Design the top of a steel wall box, including the part of the door frame above the door. Positions are x from the centre, y back from the front plane, and depth down from the top face.
- The body under it is 250 mm wide and 150 mm deep in 1 mm sheet, starts 1 mm down, and has rear corners of 2 mm outside radius. Its frame uprights are 25 mm wide and end in 45 degree mitres.
- The door is 196 mm wide. Its top edge is 27 mm down, and its rear edge closes at y 13.
- The door's upper hinge pin, 4.2 mm in diameter, stands at x -85.5, y 5.5. It rises to 21 mm down and carries up to 37 N sideways.
- As the door opens, its heel sweeps a 14.6 mm radius about that pin.
- A panel passes through the doorway with its top edge 35 mm down; stay above that.
- 3,000 a year, indoors, painted with the body.

The roof has to be a lid, a frame rail, a hinge bearing and a door stop, and three bends in one 1 mm DC01 blank give all four. The front rail is 25 mm high, so the door has a 2 mm gap. The sheet then turns back as a shelf for the hinge pin and down again as an 8 mm lip with its front at y 13. The lip's edge is 33 mm down, clear of the panel.

The lip stops at x -71.5. Its nearest corner is then 15.9 mm from the pin, outside the heel's 14.6 mm sweep.

The hinge hole is 4.5 mm, and its edge lies only 1.25 mm from the front bend. Cut in the flat it would be pulled out of round, so it is drilled after bending. The rail ends are mitred to meet the uprights, and the rear corners are rounded 2 mm to follow the body.

The part in CadQuery (millimetres):

```python
"""Roof."""

import cadquery as cq

WIDTH = 250
DEPTH = 150
SHEET = 1
FRAME = 25
RECESS = 13
LIP = 8
GAP = 2
DOOR_W = WIDTH - 2 * (FRAME + GAP)
HINGE_X = 12.5 - DOOR_W / 2
HINGE_Y = 5.5
PIN_HOLE = 4.5


def both_sides(points):
    """The right half of an outline, followed by its mirror image."""
    return [*points, *[(-x, y) for x, y in reversed(points)]]


def end_panel():
    """The roof upside down, depth as +z, with its frame rail; the lip ends clear of the door's heel."""
    bend = 2 * SHEET
    side, jamb = WIDTH / 2, WIDTH / 2 - FRAME
    lip_end = HINGE_X + 14
    rail, lip = FRAME - SHEET, RECESS + SHEET
    panel = (
        cq.Workplane("YZ")
        .moveTo(DEPTH, 0)
        .lineTo(bend, 0)
        .tangentArcPoint((0, bend), relative=False)
        .lineTo(0, FRAME - bend)
        .tangentArcPoint((bend, FRAME), relative=False)
        .lineTo(RECESS - SHEET, FRAME)
        .tangentArcPoint((RECESS, FRAME + SHEET), relative=False)
        .lineTo(RECESS, FRAME + LIP)
        .lineTo(lip, FRAME + LIP)
        .lineTo(lip, rail + bend)
        .tangentArcPoint((lip - bend, rail), relative=False)
        .lineTo(bend, rail)
        .tangentArcPoint((SHEET, rail - SHEET), relative=False)
        .lineTo(SHEET, bend)
        .tangentArcPoint((bend, SHEET), relative=False)
        .lineTo(DEPTH, SHEET)
        .close()
        .extrude(side, both=True)
    )
    outline = (
        cq.Workplane("XZ")
        .polyline(both_sides([(side, 0), (side, bend), (side - bend, bend), (jamb + bend, FRAME - bend),
                              (jamb + bend, FRAME + LIP)]))
        .close()
        .extrude(-DEPTH)
    )
    heel = (
        cq.Workplane("XY", origin=(lip_end - side, RECESS - bend, FRAME))
        .box(side, LIP, 3 * LIP, centered=(False, False, True))
    )
    pin = (
        cq.Workplane("XY", origin=(HINGE_X, HINGE_Y, FRAME))
        .circle(PIN_HOLE / 2)
        .extrude(-SHEET)
    )
    return panel.intersect(outline).cut(heel).edges("|Z and >Y").fillet(bend).cut(pin)


result = end_panel().mirror("XY")
```
